Two neighbouring propeller rings on a micro quadcopter have to be tied to each other and to the frame plate midway between them. Taking the plate's top face and the midpoint as datum, the rings' outer faces stand 4.3 mm to either side, each with a 2.2 mm screw hole 10.1 mm up that is reached from inside its ring; the plate is 1.6 mm thick, with a 2.2 mm hole at the midpoint and a slot 3.55 × 1.35 mm through it, lengthwise from ring to ring. A 10 N blow along the craft's diagonal arrives here as 7.1 N from one ring toward the other, and the yearly need is 20,000.

One small T does both jobs: its head fills the 8.6 mm between the rings, and its stem stands on the plate. Milled 6061-T6 gives lasting M2 threads in a piece this small.

The head is 3.8 mm high and is tapped right through, so each ring's screw enters from its own side and one hole serves both. The stem is only 3.4 mm wide, with 2 mm radii where it meets the head, and has a blind thread from below. A 1 mm deep key beside that thread finds the plate's slot and keeps the head square to the rings.

If the other ring gave no support, 7.1 N at 10.1 mm would bend the foot with 72 N mm. Less the screw hole, the 3.4 × 3.6 mm section has about 6.5 mm³, so the stress is 11 MPa. The long top edges are rounded to 1.5 mm.

The part in CadQuery (millimetres):

```python
"""Guard post."""

import math
import cadquery as cq

THREAD_D = 2
TAP_DRILL_D = 1.6
TAP_ROOM = 0.8
COUNTERSINK_D = 2.4
WHEELBASE = 90
MOTOR_XY = WHEELBASE / 2 / math.sqrt(2)
GUARD_R = 27.5
GUARD_Z = 11.3
GUARD_SCREW_DROP = 1.2
GUARD_SCREW_Z = GUARD_Z - GUARD_SCREW_DROP
FITTING_T, FOOT_THREAD_L = 3.6, 3.2
HEAD_H = 3.8
HEAD_UNDER = GUARD_SCREW_Z - HEAD_H / 2
KEY_L = 3.4
KEY_W = 1.2
KEY_H = 1
KEY_CHAMFER = 0.25
POST_STEM_W, POST_NECK_R, POST_TOP_R = 3.4, 2, 1.5
POST_SPAN = 2 * (MOTOR_XY - GUARD_R)


def tapped_hole(length):
    """What drill and tap take out for a blind M2 hole, upward from the origin."""
    floor = length + TAP_ROOM
    return (
        cq.Workplane("XZ")
        .polyline([
            (0, 0),
            (THREAD_D / 2, 0),
            (THREAD_D / 2, length),
            (TAP_DRILL_D / 2, length),
            (TAP_DRILL_D / 2, floor),
            (0, floor + 0.3 * TAP_DRILL_D),
        ])
        .close()
        .revolve(360, (0, 0), (0, 1))
    )


def foot_key():
    """The key under the post's foot, with its lead-in."""
    return (
        cq.Workplane("XY")
        .slot2D(KEY_L, KEY_W)
        .extrude(-KEY_H)
        .faces("<Z")
        .edges()
        .chamfer(KEY_CHAMFER)
    )


stem = cq.Workplane("XY").box(POST_STEM_W, FITTING_T, HEAD_UNDER, centered=(True, True, False))
head = cq.Workplane("XY", origin=(0, 0, HEAD_UNDER)).box(POST_SPAN, FITTING_T, HEAD_H, centered=(True, True, False))
neck = cq.selectors.BoxSelector(
    (-POST_STEM_W / 2 - 0.1, -0.1, HEAD_UNDER - 0.1),
    (POST_STEM_W / 2 + 0.1, 0.1, HEAD_UNDER + 0.1),
)

post = (
    stem.union(head)
    .edges("|Y")
    .edges(neck)
    .fillet(POST_NECK_R)
    .faces(">Z")
    .edges("|X")
    .fillet(POST_TOP_R)
    .union(foot_key())
    .cut(tapped_hole(KEY_H + FOOT_THREAD_L).translate((0, 0, -KEY_H)))
)
for side in (">X", "<X"):
    post = (
        post.faces(side)
        .workplane(origin=(0, 0, GUARD_SCREW_Z))
        .cskHole(THREAD_D, COUNTERSINK_D, 90, depth=POST_SPAN / 2)
    )

result = post
```
